Three planet gears drive a belt pulley through this part, at up to 1,000 rpm and 4.5 N m; the belt pulls 400 N across, 14.5 mm before the mounting face, and 300 N acts rearward. Rearward from that face lie the 10 mm pulley bore, with shaft tip at −25, a 3 × 3 × 16 key centred at −14.5 and an M4 end screw; a seal on 12 mm from −2.5 to 2.5; a 12 × 18 × 0.5 shim from 3.5, between circlip and bearing; bearings 12 × 32 × 10 from 4 and 20 × 32 × 7 from 32; a housing circlip from 14.2 to 15.4, 22.9 mm inside at its lugs; and planets 11.6 mm across and 8 mm wide from 20.7, their teeth chamfered 0.4 mm at both ends, 120° apart on a 9 mm radius, each on a 4 × 13.8 mm pin with washers 0.1 mm proud. The ring gear around is 28 mm inside; an 8 mm sun enters from behind to 20, its 10.5 mm hub to 29.5. Yearly need: 5,000.

One piece of 42CrMo4 joins shaft and cage, so no joint carries the torque between them. It is turned; journals and pin holes are ground, and the seal's track is induction-hardened.

The cage is 26.5 mm across, 0.75 mm clear of the ring gear all round. Its three windows are 8.4 mm long: 8 for the planet, 0.2 for the washers and 0.2 of play. They are 14.4 mm wide, so that their 2.1 mm corner radii clear the teeth.

The pins enter from behind through notches in the rear bearing's seat and stop in blind holes. The bearing's inner ring then overlaps their ends by 1 mm, so they need no clips of their own.

In front, a circlip takes the thrust to the bearing. At its groove, 11.5 mm across, 400 × 18.1 N mm gives 48 MPa before the notch effect; under the bearing, 400 × 23.5 N mm gives 55 MPa. Both are modest for this steel.

CAD program (FreeCAD, mm):

```python
"""Carrier, drawn along z: the mounting face is z = 0, z points rearward and y is up.

Names that end in _Y are stations along this axis.
"""

import math
import FreeCAD as App
import Part
from FreeCAD import Vector

LEAD_IN = 0.3  # chamfer on the cage's edges and the mouth of its bore
BEARING_FIT = 0.005  # journals are ground to k5
PITCH = {2: 0.4, 2.5: 0.45, 3: 0.5, 4: 0.7, 6: 1}
BEARINGS = {"6201": (12, 32, 10), "6804": (20, 32, 7), "6902": (15, 28, 7), "698": (8, 19, 6), "696": (6, 15, 5)}  # bore, outside, width
CIRCLIP_T, CIRCLIP_SLOT, SHAFT_GROOVES = 1, 1.1, {10: 9.6, 12: 11.5, 15: 14.3}  # DIN 471
SHIM_T = 0.5
SHAFT_D, SHAFT_L, SHAFT_STEP_Y = 10, 25, -3.5  # output shaft, 10 h6
SHAFT_THREAD, SHAFT_THREAD_L, SHAFT_MOUTH = 4, 9, 5.6
KEY_B, KEY_L, KEY_DEPTH, KEY_Y = 3, 16, 1.8, -14.5  # DIN 6885 A, underneath
KEY_FIT = 0.02  # a keyseat is this much under its key, P9
KEYWAY_B = KEY_B - KEY_FIT
MODULE = 0.4
FACE = 8
SUN_Z, PLANET_Z, PLANETS = 18, 27, 3
ORBIT = MODULE * (SUN_Z + PLANET_Z) / 2
JOURNAL_D, _, OUT_BEARING_W = BEARINGS["6201"]
TAIL_JOURNAL_D, _, TAIL_BEARING_W = BEARINGS["6804"]  # it floats behind the planets, and takes 355 N
OUT_BEARING_Y = 4
OUT_SHOULDER_Y = OUT_BEARING_Y + OUT_BEARING_W
CAGE_D, CAGE_Y, CAGE_L, CAGE_BORE, SHOULDER_D, TAIL_SHOULDER_D = 26.5, 16, 16, 11.6, 16.5, 23
TAIL_Y = CAGE_Y + CAGE_L
WINDOW_Y, WINDOW_W, WINDOW_R, WINDOW_FLOOR, END_PLAY = 20.5, 14.4, 2.1, 2.5, 0.2
PIN_D = 4
PIN_Y = 18
PIN_HOLE = PIN_D - 0.015
PIN_NOTCH = 4.2
WASHER_SINK = 0.4
WINDOW_L = FACE + 2 * (SHIM_T - WASHER_SINK) + END_PLAY
SUN_Y = 20


def polar(radius, angle):
    return radius * math.cos(math.radians(angle)), radius * math.sin(math.radians(angle))


def circle_of(radius, count, first):
    return [polar(radius, first + 360 * k / count) for k in range(count)]


PLANET_PINS = circle_of(ORBIT, PLANETS, 90)


def chamfered(profile):
    """A turned outline of (diameter, z) or (diameter, z, chamfer) corners, with the chamfers drawn out."""
    points = []
    for k, (d, z, *size) in enumerate(profile):
        if not size:
            points.append((d, z))
            continue
        for other in (profile[k - 1], profile[(k + 1) % len(profile)]):
            share = size[0] / math.hypot((other[0] - d) / 2, other[1] - z)
            points.append((d + (other[0] - d) * share, z + (other[1] - z) * share))
    return points


def half_section(profile):
    points = [Vector(d / 2, 0, z) for d, z in chamfered(profile)]
    return Part.Face(Part.makePolygon(points + points[:1]))


def slot(start, end, width, depth):
    """A round-ended slot between two end centres, extruded along the vector depth."""
    along = (end - start).normalize()
    side = along.cross(depth).normalize() * (width / 2)
    tip = along * (width / 2)
    outline = [
        Part.LineSegment(start + side, end + side),
        Part.Arc(end + side, end + tip, end - side),
        Part.LineSegment(end - side, start - side),
        Part.Arc(start - side, start - tip, start + side),
    ]
    return Part.Face(Part.Wire([curve.toShape() for curve in outline])).extrude(depth)


OUT_GROOVE_Y = OUT_BEARING_Y - SHIM_T - CIRCLIP_T  # the clip bears on its front wall
OUT_SEAT_D, CARRIER_SEAT_D, TAIL_END_Y = JOURNAL_D + BEARING_FIT, TAIL_JOURNAL_D + BEARING_FIT, TAIL_Y + TAIL_BEARING_W
CARRIER_SHAFT = [(SHAFT_D, -SHAFT_L, 0.5), (SHAFT_D, SHAFT_STEP_Y), (OUT_SEAT_D, SHAFT_STEP_Y, 0.5), (OUT_SEAT_D, OUT_SHOULDER_Y), (SHOULDER_D, OUT_SHOULDER_Y), (SHOULDER_D, CAGE_Y, 0.5), (CAGE_D, CAGE_Y, LEAD_IN)]
CARRIER_TAIL = [(CAGE_D, TAIL_Y - 0.5, LEAD_IN), (TAIL_SHOULDER_D, TAIL_Y - 0.5), (TAIL_SHOULDER_D, TAIL_Y), (CARRIER_SEAT_D, TAIL_Y), (CARRIER_SEAT_D, TAIL_END_Y, 0.5)]
CAGE_FLOOR_Y = SUN_Y - 0.5
CARRIER_BORE = [(CAGE_BORE, TAIL_END_Y, LEAD_IN), (CAGE_BORE, CAGE_FLOOR_Y)]
SHAFT_DRILL_L = SHAFT_THREAD_L + 2.5

section = half_section([(0, -SHAFT_L), *CARRIER_SHAFT, *CARRIER_TAIL, *CARRIER_BORE, (0, CAGE_FLOOR_Y)])
carrier = section.revolve(Vector(0, 0, 0), Vector(0, 0, 1), 360)

groove_base = Vector(0, 0, OUT_GROOVE_Y)
groove = Part.makeCylinder(JOURNAL_D, CIRCLIP_SLOT, groove_base)
groove = groove.cut(Part.makeCylinder(SHAFT_GROOVES[JOURNAL_D] / 2, CIRCLIP_SLOT, groove_base))
carrier = carrier.cut(groove)

shaft_end = Vector(0, 0, -SHAFT_L)
carrier = carrier.cut(Part.makeCylinder(SHAFT_THREAD / 2, SHAFT_THREAD_L, shaft_end))
carrier = carrier.cut(Part.makeCone(SHAFT_MOUTH / 2, 0, SHAFT_MOUTH / 2, shaft_end))  # 90 degrees
carrier = carrier.cut(Part.makeCylinder((SHAFT_THREAD - PITCH[SHAFT_THREAD]) / 2, SHAFT_DRILL_L, shaft_end))

key_floor = KEY_DEPTH - SHAFT_D / 2
key_reach = (KEY_L - KEYWAY_B) / 2
carrier = carrier.cut(slot(Vector(0, key_floor, KEY_Y - key_reach), Vector(0, key_floor, KEY_Y + key_reach), KEYWAY_B, Vector(0, -KEY_B, 0)))

window = Part.makeBox(WINDOW_W, CAGE_D, WINDOW_L, Vector(-WINDOW_W / 2, WINDOW_FLOOR, WINDOW_Y))
window = window.makeFillet(WINDOW_R, [e for e in window.Edges if e.BoundBox.YLength > CAGE_D / 2 and abs(e.Length - CAGE_D) < 1e-6])
for k in range(PLANETS):
    carrier = carrier.cut(window.rotated(Vector(0, 0, 0), Vector(0, 0, 1), 360 * k / PLANETS))

# the pins go in through notches in the bearing's seat
for inner, outer in zip(PLANET_PINS, circle_of(ORBIT + PIN_NOTCH, PLANETS, 90)):
    carrier = carrier.cut(slot(Vector(*inner, TAIL_Y), Vector(*outer, TAIL_Y), PIN_NOTCH, Vector(0, 0, TAIL_BEARING_W)))
for x, y in PLANET_PINS:
    carrier = carrier.cut(Part.makeCylinder(PIN_HOLE / 2, CAGE_L, Vector(x, y, PIN_Y)))

result = carrier.removeSplitter()
Part.show(result)
```
